- Holds a lip seal in its seat where a turning, sliding 30 mm shaft comes up through a chamber floor.
- The seal is 40 mm outside and lies flush with the top of a PTFE bush, whose flange is 60 mm across.
- Three M4 screws on a 51 mm circle go down through cap and bush into the plate below. The bush's own screw holes are 6 mm.
- The bush is centred by the shaft before the screws are tightened, so the screw circle may lie 1 mm off the shaft's axis. The shaft has another 0.25 mm of play each way.
- Splashes of salty water, room temperature.
- Quantity: 20 a year.

The cap has two jobs: to keep the seal down, and to spread the screws' load. An M4 head is 7 mm across, and over a 6 mm hole in soft PTFE it would sink in. A flat ring of 1.52 mm stainless 304 bridges the holes.

It is 60 mm outside, the same as the bush's flange, so the whole flange is pressed. The bore is 34 mm. That leaves 2 mm round the shaft, of which offset, shaft play and the cap's own screw holes can use 1.5, so metal never touches the ground surface. The ring still laps the seal by 3 mm, or 1.75 at the worst side.

The three screw holes are 4.5 mm. Laser cutting gives the whole shape without tooling; tumbling takes off the burr next to the seal, and passivating protects it from salt.

CAD program (FreeCAD, mm):

```python
"""Shaft seal cap. Keeps the seal in its seat, and spreads the screws' load over the bush."""

import FreeCAD as App
import Part
from FreeCAD import Vector
from math import cos, radians, sin

SKIN = 1.52
CLEAR = {3: 3.4, 4: 4.5, 5: 5.5, 6: 6.6, 8: 9}
# the seal has the spigot's diameter; shift in the plate
SHAFT_BUSH = {"bore": 30, "spigot": 40, "flange": 60, "screw": 4, "shift": 2}  # centred by its shaft, then screwed down


def polar(r, angle):
    return Vector(r * cos(radians(angle)), r * sin(radians(angle)), 0)


def circle_of(count, pcd, start=0):
    return [polar(pcd / 2, start + k * 360 / count) for k in range(count)]


def cutouts(points, d):
    return [Part.makeCylinder(d / 2, SKIN, p) for p in points]


def bush_screws(bush):
    return circle_of(3, (bush["spigot"] + bush["flange"]) / 2 + 1, 90)


size = SHAFT_BUSH

cap = Part.makeCylinder(size["flange"] / 2, SKIN)
cap = cap.cut(Part.makeCylinder((size["bore"] + size["shift"]) / 2 + 1, SKIN))
for hole in cutouts(bush_screws(size), CLEAR[size["screw"]]):
    cap = cap.cut(hole)

result = cap
Part.show(result)
```
